Spray discs under a crop-spraying quadcopter are turned by sealed motors 40 mm across and 44 long, each of which gives off 50 W in a body that hangs in the rotor's downwash and in pesticide mist. The body hangs from a round plate with M3 clearance holes on a 47 mm circle at 50, 130, 230 and 310 degrees from the arm's line; the motor's lead leaves upward through the plate. At the bottom an 8 mm shaft comes out of the motor's face, which has four M3 threads on a 22 mm circle, at 0, 90, 180 and 270 degrees, whose screws also hold a plastic shroud against the body from below. On the shroud, beside the body, stands a hose valve 30 mm high and 16 across its corners, with its axis 33 mm from the shaft's; an 8 mm hose rises from it. Make 800 a year.

Everything here is round, so it is turned in 6061-T6, which also conducts the heat out; the holes are drilled and tapped in a jig, and the part is anodised.

The bore is 40.1 mm, which leaves 0.05 mm a side for heat-conducting paste. The motor stands on a 3 mm floor with a 9 mm hole for its shaft. At 48 mm the housing is just longer than motor and floor together.

Nine grooves, 2 mm wide with 1.5 mm fins between them, roughly double the outside to about 0.015 m². If all of it cools alike, 83 W/m²K in the downwash keep the rise to 40 K. But the downwash runs along the body and across the grooves, where air lingers; if only the smooth outside counts, 0.0078 m², the rise is 77 K. I reckon with the higher figure until one housing has been tested under a rotor, with the disc spraying, before the first batch. If the motor then gets hotter than its maker allows, the fins must run lengthwise and stand out past the collar, with a gap for the valve. The grooves go down to 43 mm across and leave a wall of 1.45 mm, enough for a part that carries only the motor and shroud.

The top 12 mm widen to a 54 mm collar. Without it there would be no metal outside the M3 threads, whose circle nearly equals the finned diameter. Below the collar the housing stays at 49 mm, which just clears the valve.

CAD program (CadQuery, mm):

```python
"""Atomizer housing. Its grooved outside, 0.015 m2, sheds the motor's 50 W."""

import math
import cadquery as cq

CLEAR = {3: 3.4, 4: 4.5, 5: 5.5, 6: 6.6, 8: 8.4}  # clearance holes
PITCH = {3: 0.5, 4: 0.7, 5: 0.8, 6: 1.0, 8: 1.25}
TAP_DRILL = {3: 2.5, 4: 3.3, 5: 4.2, 6: 5.0, 8: 6.8}
HEAD_THREAD = 8.5
PLATE_D = 52
PLATE_PCD = 47
PLATE_HOLES = [(PLATE_PCD / 2 * math.cos(math.radians(a)), PLATE_PCD / 2 * math.sin(math.radians(a))) for a in (50, 130, 230, 310)]
HEAD_L, HEAD_D, HEAD_BORE, HEAD_FLOOR, HEAD_COLLAR = 48, 49, 40.1, 3, 12
HEAD_GROOVES, HEAD_GROOVE_W, HEAD_FIN_T, HEAD_ROOT_D = 9, 2, 1.5, 43  # cooling fins in the downwash
SPINNER_PCD = 22
FEED_ANGLE = 45


def drill(points, d, depth):
    return cq.Workplane("XY").pushPoints(points).circle(d / 2).extrude(-depth)


def tap(points, d, depth):
    """Blind threads, drilled three pitches deeper."""
    return drill(points, d, depth).union(drill(points, TAP_DRILL[d], depth + 3 * PITCH[d]))


def turned(profile):
    """A solid of revolution about z from (diameter, z) corners."""
    return cq.Workplane("XZ").polyline([(d / 2, z) for d, z in profile]).close().revolve(360, (0, 0), (0, 1))


def head_profile():
    return [(9, -HEAD_L), (HEAD_D - 1, -HEAD_L), (HEAD_D, 0.5 - HEAD_L), (HEAD_D, -HEAD_COLLAR - 2), (PLATE_D + 2, -HEAD_COLLAR), (PLATE_D + 2, 0),
            (HEAD_BORE + 1, 0), (HEAD_BORE, -0.5), (HEAD_BORE, HEAD_FLOOR - HEAD_L), (9, HEAD_FLOOR - HEAD_L)]


HEAD_GROOVE_Z = [2.5 - HEAD_L + k * (HEAD_GROOVE_W + HEAD_FIN_T) for k in range(HEAD_GROOVES)]  # their lower flanks


def make_ring(bore, outside, thick):
    return cq.Workplane("XY").circle(outside / 2).circle(bore / 2).extrude(thick)


housing = turned(head_profile())
groove = make_ring(HEAD_ROOT_D, HEAD_D + 1, HEAD_GROOVE_W)
for z in HEAD_GROOVE_Z:
    housing = housing.cut(groove.translate((0, 0, z)))
housing = housing.cut(tap(PLATE_HOLES, 3, HEAD_THREAD))
motor_holes = (
    cq.Workplane("XY", origin=(0, 0, -HEAD_L))
    .polarArray(SPINNER_PCD / 2, 45 - FEED_ANGLE, 360, 4)
    .circle(CLEAR[3] / 2)
    .extrude(HEAD_FLOOR)
)
housing = housing.cut(motor_holes)

result = housing
```
